A palm-sized desk robot needs a removable top that carries its button and senses a pat. Dimensions are in mm from the face resting on the body, above mid-axle; y runs rearward.

- Body: 53 x 78, corners R4, y=-62 to 16, walls 2. Pilot holes 1.7 at x=±23.3, y=-58.8 and 12.8. Grooves 2.3 wide and 4.55 deep at x=±23.35 beside the cell; rear corners filled for 6.2.
- Push switch on top at (0,-32): 12 x 12, four legs on 12.5 x 5; pressed with up to 40 N.
- Touch board underneath at (0,-15): 11 x 15 x 1, sensing through the top.
- Display wires: four, 1.4 thick, coming from above the front edge and going down near y=-40.7. They stay connected when the top comes off.
- Cell pad: touches the underside from y=-54 to -46.
- A hand leans with 50 N at (0,-13).
- Indoors; 100 a year.

The hand's 50 N sets the section. Across the 49 mm between the walls it gives 50 × 49 / 4 = 612 N mm. A plain 2 mm plate would be springy, so ribs 2.4 mm square run across on both sides of the switch and the touch board. Over the 27 mm strip round the touch board, two ribs make it nearly four times as stiff and keep the stress near 27 MPa, about half of what PETG bears.

It is a PETG filament print with the outer face on the bed and the lips and ribs upward, so it needs no support. Three lips, 4.2 mm deep with 0.35 mm of play, locate it in the body and stiffen its edges. A low frame places the touch board against the 2 mm plate.

The display wires drop through an 18 x 3.8 mm slot. A 2.4 mm slit joins it to the front edge, so the 1.4 mm wires slip out one by one while still plugged in. The slot's edges are chamfered to spare their insulation.

CAD program (CadQuery, mm):

```python
"""Lid. The origin lies on the face that rests on the tub."""

import cadquery as cq

BODY_W = 53
BODY_L = 78
BODY_R = 4
LID_T = 2
FRONT_Y = -62
WALL = 2
LID_SCREW_IN = 3.2
BED_CHAMFER, LEAD_IN = 0.3, 0.5
LIP_H, LIP_T, LIP_PLAY, LIP_END = 4.2, 1.6, 0.35, 7.2
TOUCH_FRAME_H, TOUCH_FRAME_T, LEG_HOLE = 0.8, 1.2, 2
RIB_W, RIB_H, RIB_YS = 2.4, 2.4, (-36.9, -26, -3.5)
WIRE_SLOT, WIRE_SLOT_Y, WIRE_SLIT = (18, 3.8), -40.7, 2.4  # in the lid, and open to its front edge
SLOT_R = 1.5
REAR_Y = FRONT_Y + BODY_L
BODY_Y = FRONT_Y + BODY_L / 2
LIP_X = BODY_W / 2 - WALL - LIP_PLAY - LIP_T / 2
LID_SCREWS = [(sx * (BODY_W / 2 - LID_SCREW_IN), BODY_Y + sy * (BODY_L / 2 - LID_SCREW_IN)) for sy in (-1, 1) for sx in (-1, 1)]
M2_CLEAR = 2.4
BUTTON_Y = -32
SWITCH_LEGS = (12.5, 5)
ROOM_REAR = REAR_Y - WALL
TOUCH, TOUCH_Y = (11, 15, 1), -15  # TTP223 board

lip_y = ROOM_REAR - LIP_PLAY - LIP_T / 2
lid = (
    cq.Workplane("XY")
    .center(0, BODY_Y)
    .rect(BODY_W, BODY_L)
    .extrude(LID_T)
    .edges("|Z")
    .fillet(BODY_R)
    .faces("|Z")
    .edges()
    .chamfer(BED_CHAMFER)
)

# Three lips locate the lid in the tub, and stiffen it
side_lips = (
    cq.Workplane("XY")
    .pushPoints([(-LIP_X, BODY_Y), (LIP_X, BODY_Y)])
    .rect(LIP_T, BODY_L - 2 * LIP_END)
    .extrude(-LIP_H)
)
rear_lip = cq.Workplane("XY").center(0, lip_y).rect(BODY_W - 2 * LIP_END, LIP_T).extrude(-LIP_H)
lid = lid.union(side_lips).union(rear_lip).faces("<Z").edges().chamfer(BED_CHAMFER)

# Ribs on both sides of the button and the touch board take a hand's push to the side walls
ribs = (
    cq.Workplane("XY")
    .pushPoints([(0, y) for y in RIB_YS])
    .rect(2 * (LIP_X - LIP_T / 2 + BED_CHAMFER), RIB_W)
    .extrude(-RIB_H)
)
lid = lid.union(ribs)

# A low frame locates the touch board
touch_room = (
    cq.Workplane("XY")
    .center(0, TOUCH_Y)
    .rect(TOUCH[0] + 2 * LIP_PLAY, TOUCH[1] + 2 * LIP_PLAY)
    .extrude(-TOUCH_FRAME_H)
)
touch_frame = (
    cq.Workplane("XY")
    .center(0, TOUCH_Y)
    .rect(TOUCH[0] + 2 * (LIP_PLAY + TOUCH_FRAME_T), TOUCH[1] + 2 * (LIP_PLAY + TOUCH_FRAME_T))
    .extrude(-TOUCH_FRAME_H)
    .edges("|Z")
    .fillet(TOUCH_FRAME_T)
    .cut(touch_room)
)
lid = lid.union(touch_frame)

screw_holes = cq.Workplane("XY").pushPoints(LID_SCREWS).circle(M2_CLEAR / 2).extrude(LID_T)
leg_holes = (
    cq.Workplane("XY")
    .center(0, BUTTON_Y)
    .rarray(*SWITCH_LEGS, 2, 2)
    .circle(LEG_HOLE / 2)  # for the switch's legs
    .extrude(LID_T)
)
lid = lid.cut(screw_holes).cut(leg_holes)

# The display wires' slot, with its edges broken; they pass in and out through the slit, and stay plugged in
wire_slot = (
    cq.Workplane("XY")
    .center(0, WIRE_SLOT_Y)
    .rect(*WIRE_SLOT)
    .extrude(LID_T)
    .edges("|Z")
    .fillet(SLOT_R)
)
slot_box = cq.selectors.BoxSelector(
    (-WIRE_SLOT[0] / 2 - 0.1, WIRE_SLOT_Y - WIRE_SLOT[1] / 2 - 0.1, -0.1),
    (WIRE_SLOT[0] / 2 + 0.1, WIRE_SLOT_Y + WIRE_SLOT[1] / 2 + 0.1, LID_T + 0.1),
    boundingbox=True,
)
lid = lid.cut(wire_slot).edges(slot_box).edges("not |Z").chamfer(LEAD_IN)

slit = (
    cq.Workplane("XY")
    .center(0, (WIRE_SLOT_Y + FRONT_Y) / 2)
    .rect(WIRE_SLIT, WIRE_SLOT_Y - FRONT_Y)
    .extrude(LID_T)
)
slit_mouth = cq.Workplane("XY").center(0, FRONT_Y).polygon(4, 2 * WIRE_SLIT).extrude(LID_T)
lid = lid.cut(slit).cut(slit_mouth)

result = lid
```
